A track sprocket's hub is held on its drive shaft by one central M16 bolt, and this cap passes the bolt's clamping force, about 70 kN, to the hub while closing it against mud. Taking the hub's inner seat as datum, the 40 mm shaft ends 2 mm below it with the tapped hole; round the seat is a recess of 90 mm bore and 30 mm depth, and the hub's end face outside that is 115 mm across. The bolt has a 10 mm head on a locking washer 25.4 mm wide and 3.4 mm thick. Stones pass close by, so everything should stay within 50 mm of the datum; 200 a year.

The clamping force must reach the hub's seat and nothing else. A 64 mm boss therefore bears on the seat, over the 2 mm gap to the shaft's end, and the outer rim stays 0.2 mm clear of the hub's end face. If the rim touched first, it would take part of the force.

A collar of 89.8 mm centres the cap in the 90 mm recess, and the 112 mm rim shades the joint from mud. The bolt sits in a pocket 76 mm wide and 16 mm deep. Head and washer need 13.4 mm, so they lie below the rim, whose face is 36 mm from the datum.

The floor under the washer is 20 mm thick: 70 kN over π × 25.4 × 20 mm² is 44 MPa of shear. All faces are round and concentric, so it is turned from a sawn C45 blank and zinc-plated.

The part in build123d (millimetres):

```python
"""Hub cap. The hub's inner seat, the datum, lies at z = 190; z runs outward, toward the bolt's head."""

import math
from functools import cache
from build123d import *

HUB_END = 220
HUB_CAP = [(17, 190), (64, 190, 1), (64, 202), (89.8, 202, 1), (89.8, HUB_END + 0.2), (112, HUB_END + 0.2), (112, HUB_END + 6, 2), (76, HUB_END + 6, 2),
           (76, 210), (17, 210)]  # its boss clamps the hub to the shaft's shoulder


def outline(points):
    """A face inside the points; a third number rounds that corner."""
    corners = []
    for k, (x, y, *radius) in enumerate(points):
        here = Vector(x, y)
        back, on = ((Vector(*points[j][:2]) - here).normalized() for j in (k - 1, (k + 1) % len(points)))
        if radius and radius[0]:
            half = math.radians(back.get_angle(on)) / 2
            leg, bulge = radius[0] / math.tan(half), radius[0] / math.sin(half) - radius[0]
            corners.append((here + back * leg, here + (back + on).normalized() * bulge, here + on * leg))
        else:
            corners.append((here,))
    edges = []
    for corner, following in zip(corners, corners[1:] + corners[:1]):
        if len(corner) == 3:
            edges.append(Edge.make_three_point_arc(*corner))
        edges.append(Edge.make_line(corner[-1], following[0]))
    face = Face(Wire(edges))
    return face if face.normal_at().Z > 0 else -face


def chamfered(profile):
    """A turned profile as plain (radius, z) corners."""
    points = []
    for k, (d, z, *edge) in enumerate(profile):
        here = Vector(d / 2, z)
        for j in (k - 1, (k + 1) % len(profile)) if edge else (k,):
            corner = here + (Vector(profile[j][0] / 2, profile[j][1]) - here).normalized() * edge[0] if edge else here
            points.append((corner.X, corner.Y))
    return points


def turned(profile):
    with BuildPart() as piece:
        with BuildSketch(Plane.XZ):
            add(outline(chamfered(profile)))
        revolve(axis=Axis.Z)
    return piece.part


@cache
def make_hub_cap():
    return turned(HUB_CAP)


result = make_hub_cap()
```
